A sliding gate under a hopper runs between two channels. Design the piece that ties them together.

- Datum: the channels' lower edge. They are 80 mm high and their webs stand 220 mm apart.
- The gate slides on 12 mm bars along the webs, whose undersides lie 59.8 mm up.
- One of these pieces stands at each side of a 140 mm square chute and holds it; a third closes the frame's end.
- The chute reaches 155 mm below the channels and may be knocked with 200 N.
- Powder falls past; it must not rust.
- 120 a year.

A flat strip on edge is enough: 220 mm long to set the channels' distance, and as high as the sliding bars allow, 59.8 mm. That height gives long welds to the webs and to the chute's side, and the gate passes above untouched.

I use 5 mm 304, laser-cut, so one drawing serves all three places.

A 200 N knock at the chute's foot acts about 185 mm below the strip's middle, or 37 N m. The two strips beside the chute stand 145 mm apart, so one is pushed up and the other down by 255 N. Over the 220 mm span that gives 14 N m and 5 MPa. The knock itself also pushes each strip flatwise with 100 N: 5.5 N m across the 5 mm, or 22 MPa. Together that is 27 MPa, against a yield strength of about 200 MPa for 304. Thickness is therefore a matter of welding without distortion, not of strength.

The model, in build123d:

```python
"""Gate cross, drawn lying flat: y runs up from the channels' lower edge, and z is the thickness.

neck_z, channel_top, channel_z and gate_z are heights above the floor.
"""

from build123d import *

ON_X = (Align.CENTER, Align.MIN)
neck_z = 495
gate_top_t = 5
gate_w = 220
gate_t = 6
channel_h = 80
slide_bar = 12
felt_t = 3
felt_squeeze = 0.8
channel_top = neck_z - gate_top_t
channel_z, gate_z = channel_top - channel_h, channel_top - felt_t + felt_squeeze - gate_t
cross_t = 5
w = gate_w
h = gate_z - slide_bar - channel_z
t = cross_t
align = ON_X

with BuildPart() as part:
    with BuildSketch():
        Rectangle(w, h, align=align)
    extrude(amount=t)

result = part.part
```
